- End bone of the two longer fingers of a poseable hand. It touches or steadies a pen or card of up to 20 g.
- It turns on a 4.8 mm pin, the datum, from 7° behind straight to 70° toward the palm.
- The previous bone holds the pin in a fork: slot 10.1 wide, floor 6.8 behind the pin, square cheeks 13 deep ending 4.5 past it, 15.2 over both.
- On the slot's floor is a stop rib, 4.6 wide and 1 mm off centre toward the little finger, reaching in to R4.3 and spanning 123° to 173° from straight, counted toward the palm.
- A 4.6 × 2 mm O-ring round the pin keeps the pose.
- The finger should end 25 to 32 mm beyond the pin.
- Knocks: 20 N on the end, forward or back.
- Dry rooms; 60 a year.

This piece is a tongue, a short shank and something to touch with. The end is a cross roll, R5.6 and 15.2 mm long, centred 23 from the pin, so it ends at 28.6 and meets a card along a line at any bend.

The tongue is 9.6 wide, for 0.25 mm of play a side, and R5.6. A drilled gland, 7.8 across and 2 deep, leaves 1.7 mm of wall round the ring. Beside it a 5.2 mm groove takes the stop rib. A 20 N knock gives 20 × 23 = 460 N mm, about 93 N at the rib, or 16 MPa.

The shoulders start 10 from the pin and clear the cheeks' corners, which reach 7.9. The shank's long edges are rounded R2.8.

It is printed in PLA lying on its palm side, with layers along the finger. The eye is then reamed to 5 mm.

CAD program (CadQuery, mm):

```python
"""Long fingertip."""

import math
import cadquery as cq

LINK_W, TONGUE_W = 15.2, 9.6
EDGE_R = (LINK_W - TONGUE_W) / 2
TIP_T = 11.2
PIN_BORE = 5
BORE_LEAD_IN = 0.3
DRILL_POINT = 118  # leaves the floor of each O-ring's gland
RIB_SPAN, GROOVE_WALL = 50, 1.2
SPRING_BACK = 7


class Brake:
    """The O-ring of one kind of joint, and its gland."""

    def __init__(self, gland, depth):
        self.gland = gland
        self.depth = depth  # of the gland's wall


DIGIT_BRAKE = Brake(7.8, 2)


class Hinge:
    """One kind of digit joint. Lengths run from the pin; angles from straight, toward the palm side."""

    def __init__(self, shoulder, travel, hub, brake, bore=PIN_BORE, rib_end=180 - SPRING_BACK):
        self.shoulder = shoulder  # on to the next link's shoulders
        self.travel = travel
        self.hub = hub  # out to the bottom of the stop groove
        self.brake = brake
        self.bore = bore
        self.rib_end = rib_end


FINGER_END = Hinge(10, (-SPRING_BACK, 70), 4, DIGIT_BRAKE)
LONG_TIP = 23


def polar(radius, angle):
    """A point of a side profile (y, z), at an angle from straight ahead toward the palm side."""
    return radius * math.sin(math.radians(angle)), radius * math.cos(math.radians(angle))


def eye(bore, width):
    """A round bore for a pin, with a lead-in at both ends."""
    radius, end = bore / 2, width / 2
    return (
        cq.Workplane("XY")
        .polyline([
            (end, 0), (end, radius + BORE_LEAD_IN), (end - BORE_LEAD_IN, radius),
            (BORE_LEAD_IN - end, radius), (-end, radius + BORE_LEAD_IN), (-end, 0),
        ])
        .close()
        .revolve(360, (0, 0, 0), (1, 0, 0))
    )


def gland(brake, width):
    """The counterbore for an O-ring in the +x side of a tongue, with a lead-in."""
    radius, face = brake.gland / 2, width / 2
    point = face - brake.depth - radius / math.tan(math.radians(DRILL_POINT / 2))
    return (
        cq.Workplane("XY")
        .polyline([
            (point, 0), (face, 0), (face, radius + BORE_LEAD_IN), (face - BORE_LEAD_IN, radius),
            (face - brake.depth, radius),
        ])
        .close()
        .revolve(360, (0, 0, 0), (1, 0, 0))
    )


def stop_track(hinge, inner, outer, start, end):
    """Part of a ring round a pin, across the part of the tongue that the gland leaves free."""
    half = (start + end) / 2
    return (
        cq.Workplane("YZ", origin=(-hinge.brake.depth / 2, 0, 0))
        .moveTo(*polar(inner, start))
        .threePointArc(polar(inner, half), polar(inner, end))
        .lineTo(*polar(outer, end))
        .threePointArc(polar(outer, half), polar(outer, start))
        .close()
        .extrude((TONGUE_W - hinge.brake.depth) / 2 - GROOVE_WALL, both=True)
    )


def link(thickness, length, near):
    """A round-ended tongue, a shank with rounded edges, and at the far end the roll of a fingertip."""
    radius = thickness / 2
    # Tongue
    tongue = (
        cq.Workplane("YZ")
        .moveTo(-radius, near.shoulder)
        .lineTo(-radius, 0)
        .threePointArc((0, -radius), (radius, 0))
        .lineTo(radius, near.shoulder)
        .close()
        .extrude(TONGUE_W / 2, both=True)
    )
    # Stop groove, as long as the rib and the travel together
    groove = stop_track(near, near.hub, thickness, near.rib_end - RIB_SPAN - near.travel[1], near.rib_end - near.travel[0])
    # Eye and gland
    tongue = tongue.cut(groove).cut(eye(near.bore, TONGUE_W)).cut(gland(near.brake, TONGUE_W))
    # Shank
    shank = (
        cq.Workplane("XY", origin=(0, 0, near.shoulder))
        .box(LINK_W, thickness, length - near.shoulder, centered=(True, True, False))
        .edges("|Z")
        .fillet(EDGE_R)
    )
    # Tip
    tip = (
        cq.Workplane("XY")
        .cylinder(LINK_W, radius)
        .rotate((0, 0, 0), (0, 1, 0), 90)
        .translate((0, 0, length))
    )
    return tongue.union(shank).union(tip)


result = link(TIP_T, LONG_TIP, FINGER_END)
```
